A glossy fixed panel on a mower's top, between lid and stop button.

Datum: the button's pivot axis on the centreline; x rearward, z up.

- Lid edge: x = -26. As the lid opens about x = -47, z = 7, this edge dips under the panel and moves 1.4 mm rearward before it is clear below. Lid surface: summit at x = -115, z = 20; radii 2,200 mm along, 480 across.
- Side edges: y = ±52.5 at x = -24, ±49.5 at -9, ±44.5 at 40.
- Button's front: an arc of radius 77 about x = -23.
- Towers: conical seats, 7.5 mm at the floor, at (-14, ±36, 2.5) and (28, ±27, 1). 3.5 mm screws enter 9.5 mm from below.
- Pivot pins, 4 mm, lie in open notches at y = ±19 to ±22.5; keep them in.
- Stop the button's lever at x = 28, z = 1.5, against 13 N. Two ribs on the lever, 30 mm apart, rise to z = 8.5 there.
- Continue the lid's dot border: rows 3.5, 6.5 and 9.5 mm inside a curve through (3, ±46), (24, ±33), (36, 0).
- Sun and rain; 60,000 a year.

The panel has to match a glossy lid in the sun, so it is ASA from a polished cavity, with every fastening underneath.

Its top continues the lid's curve, then falls as a cone to an arc of radius 75.5 mm, 1.5 mm from the button. The gap is 1.6 mm at the lid, whose edge swings through 1.4 mm of it, and 0.6 to 0.7 mm along the sides behind the front corners. The wall is about 3 mm. Three rows of dots, 2.4, 1.9 and 1.3 mm across, carry the border on and fade inward.

Four 7 mm bosses drop into the conical seats, which centre the panel before the screws go in. Their pilot holes are 11.6 mm deep, more than 9.5 mm of screw needs.

Two short ribs end 0.3 mm above the pivot pins and keep them in their notches. A cross rib, 28 mm long, stops the lever. It stands in line with the two rear screws, so the steady 13 N goes into them and doesn't bow the panel.

Sink marks would show in the gloss over ribs much thicker than half the 3 mm wall, so all three are 1.5 mm thick where they meet it; at 2.2 to 2.7 mm they would show. The bosses' walls stay 2.4 mm thick there, to hold the screws. Instead, a ring groove 2 mm wide and 1 mm deep runs round each boss in the underside, and the pilot hole ends about level with the groove's floor. The largest ball that fits into a boss's foot is then 3.0 mm across, no more than the wall; with no groove and a hole of 10.4 mm it would be 3.8 mm.

The part in CadQuery (millimetres):

```python
"""Rear panel. The brief's datum lies at x = 205, z = 200 here; the hatch is the brief's lid."""

import math
import cadquery as cq

SEAM = 0.5  # gap between neighbouring covers
SIDES = (-1, 1)
TOP_ROWS = [
    (-97, 0), (-95, 14), (-89, 27), (-79, 39), (-62, 49), (-36, 54), (2, 56), (47, 56),
    (93, 55), (138, 53), (178, 52), (208, 46), (229, 33), (238, 17), (241, 0)]
CROWN_TOP, CROWN_R = (90, 220), (2200, 480)  # the hatch's summit (x, z), and its radii along and across
SEAM_X = 179
SLOT = [(196, 49.5), (245, 44.5), (300, 41.5)]  # room for the rear panel and the stop button: x, y
TAIL_X = 182
PANEL_R = (59, 75.5)
DOT_ROWS, DOT_PITCH = ((3.5, 2.4), (6.5, 1.9), (9.5, 1.3)), 6  # inset and diameter of the border's dots, which fade inward
MEDIUM = (3.5, 13, 6.6, 2.9, 2.7, 3.9)
PILOT_DEEP = 11.6  # about level with the floor of the groove round the boss
BOSS_D = 7
SINK_GROOVE = (11.5, 1)  # round each boss's foot, against sink marks: outside diameter, depth
PANEL_RIB_X = 233  # the button's upper stop lies between the panel's rear screws
RIB_W = 1.27  # at a rib's tip; draft makes it 1.5 at the wall, half the wall's thickness, against sink marks
PANEL_SCREWS = [(191, 36, 202.5), (PANEL_RIB_X, 27, 201)]
HATCH_WALL = 3
BUTTON_PIVOT = (205, 200)
BUTTON_PIN_D = 4
BUTTON_CRADLE = (19, 22.5)
LEVER_THICK = 3


def mirrored(half):
    """A closed outline from its half on the +y side."""
    return [*half, *[(x, -y) for x, y in half[::-1] if y]]


def both(points):
    return [(x, side * y, *rest) for x, y, *rest in points for side in SIDES]


def post(d, root, tip, at=(0, 0), draft=0.7):
    """A drafted boss or pin, d across at its tip."""
    high = abs(tip - root)
    return cq.Solid.makeCone(
        d / 2 + high * math.tan(math.radians(draft)), d / 2, high,
        cq.Vector(*at, root), cq.Vector(0, 0, tip - root))


def rib(x0, x1, y0, y1, root, tip, draft=0.6):
    """A drafted rib, as large as given at its tip."""
    (x0, x1), (y0, y1) = sorted((x0, x1)), sorted((y0, y1))
    ends = ((root, abs(tip - root) * math.tan(math.radians(draft))), (tip, 0))
    return cq.Solid.makeLoft([
        cq.Wire.makePolygon(
            [cq.Vector(*p) for p in ((x0 - g, y0 - g, z), (x1 + g, y0 - g, z), (x1 + g, y1 + g, z), (x0 - g, y1 + g, z))],
            close=True)
        for z, g in ends], True)


def ring(points):
    """A smooth closed curve in four parts; the number of points is a multiple of eight."""
    count = len(points)
    at = lambda k: points[k % count]
    way = lambda k: ((at(k + 1) - at(k - 1)) * 8 - at(k + 2) + at(k - 2)) * (1 / 12)
    steps = list(range(count // 4 + 1))
    return cq.Wire.assembleEdges([
        cq.Edge.makeSpline([at(k + i) for i in steps], [way(k), way(k + steps[-1])], parameters=steps, scale=False)
        for k in range(count // 8, count, count // 4)])


def stations(rows, per=4):
    """Points on the smooth closed curve through the rows of a table, from the tail round by +y."""
    half = [cq.Vector(x, y, 0) for x, y in rows[::-1]]
    ways = [cq.Vector(0, half[1].y, 0), cq.Vector(0, -half[-2].y, 0)]
    curve = cq.Edge.makeSpline(half, ways, parameters=list(range(len(half))), scale=False)
    side = [curve.positionAt(k / per, mode="parameter") for k in range(per * (len(half) - 1) + 1)]
    return side + [cq.Vector(p.x, -p.y, p.z) for p in side[-2:0:-1]]


def crown_z(x, y):
    return CROWN_TOP[1] - (x - CROWN_TOP[0]) ** 2 / (2 * CROWN_R[0]) - y * y / (2 * CROWN_R[1])


def under_crown(sunk=0.0):
    """All that lies under the surface of the hatch and the rear panel."""
    length, width, steps = 200, 85, 8
    xs = [CROWN_TOP[0] + length * i / steps for i in range(-steps, steps + 1)]
    ys = [width * j / steps for j in range(-steps, steps + 1)]
    net = [[cq.Vector(x, y, crown_z(x, y) - sunk) for y in ys] for x in xs]
    crown = cq.Face.makeSplineApprox(net, tol=1e-4, minDeg=3, maxDeg=8)
    return cq.Solid.extrudeLinear(crown, cq.Vector(0, 0, -70))


def bead(x, y, d, high):
    """A ball whose cap, d across, sinks so deep into the crown."""
    r = (d * d / 4 + high * high) / (2 * high)
    return cq.Solid.makeSphere(r, cq.Vector(x, y, crown_z(x, y) + r - high), cq.Vector(1, 0, 0), -90, 90, 360)


def hatch_plan():
    return cq.Face.makeFromWires(ring(stations(TOP_ROWS)))


def dots(start, end):
    """The dotted border of the hatch and the rear panel, between two x."""
    edge = hatch_plan().outerWire()
    count = 2 * round(edge.Length() / DOT_PITCH / 2)
    for row, (inset, d) in enumerate(DOT_ROWS):
        for k in range(count):
            t = (k + row / 2) / count
            p, way = edge.positionAt(t), edge.tangentAt(t)
            x, y = p.x - way.y * inset, p.y + way.x * inset
            if start < x < end and (x < SLOT[0][0] or abs(y) < 45):
                yield bead(x, y, d, d / 5)


def panel_form(wall=0.0):
    (flat, rim), low = PANEL_R, 203.5
    return (
        cq.Workplane("XZ")
        .polyline([
            (0, low - wall), (rim - wall, low - wall), (rim - wall - 0.1, 207 - wall * 0.7),
            (flat - 20 - wall * 0.4, 225 - wall * 0.9), (0, 225)])
        .close()
        .revolve(360, (0, 0, 0), (0, 1, 0))
        .translate((TAIL_X, 0, 0))
        .intersect(cq.Workplane(obj=under_crown(wall)))
    )


x, z = BUTTON_PIVOT
plan = [(SEAM_X + 1.6, 51.2), *[(px, py - SEAM) for px, py in SLOT]]
sides = [
    cq.Wire.makePolygon([cq.Vector(px, py, level) for px, py in mirrored([(px, py - lean) for px, py in plan])], close=True)
    for level, lean in ((200, 0), (225, 0.3))]
panel = (
    panel_form()
    .cut(panel_form(HATCH_WALL))
    .intersect(cq.Workplane(obj=cq.Solid.makeLoft(sides, True)))
    .cut(cq.Compound.makeCompound(list(dots(SEAM_X + 4, 240))))
)

# Pockets in the underside; each boss fills the middle of its own and leaves the groove
pocket_form = panel_form(HATCH_WALL - SINK_GROOVE[1])
for px, py, _ in both(PANEL_SCREWS):
    panel = panel.cut(cq.Workplane(obj=post(SINK_GROOVE[0], 208, 216, (px, py))).intersect(pocket_form))

# Bosses, the keepers of the button's pins and its upper stop
boss_top = cq.Workplane(obj=under_crown(HATCH_WALL / 2))
for px, py, tip in both(PANEL_SCREWS):
    boss = cq.Workplane(obj=post(BOSS_D, CROWN_TOP[1], tip, (px, py), 1.2)).intersect(boss_top)
    panel = panel.union(boss).cut(cq.Workplane(obj=post(MEDIUM[4] - 0.1, tip, tip + PILOT_DEEP, (px, py), 0.6)))
for side in SIDES:
    keeper = rib(
        x - 4, x + 4, side * (BUTTON_CRADLE[0] + 1), side * (BUTTON_CRADLE[0] + 1 + RIB_W),
        215, z + BUTTON_PIN_D / 2 + 0.3)
    panel = panel.union(cq.Workplane(obj=keeper))
stop = rib(PANEL_RIB_X - RIB_W / 2, PANEL_RIB_X + RIB_W / 2, -14, 14, 213.7, z + LEVER_THICK / 2)
panel = panel.union(cq.Workplane(obj=stop))

result = panel
```
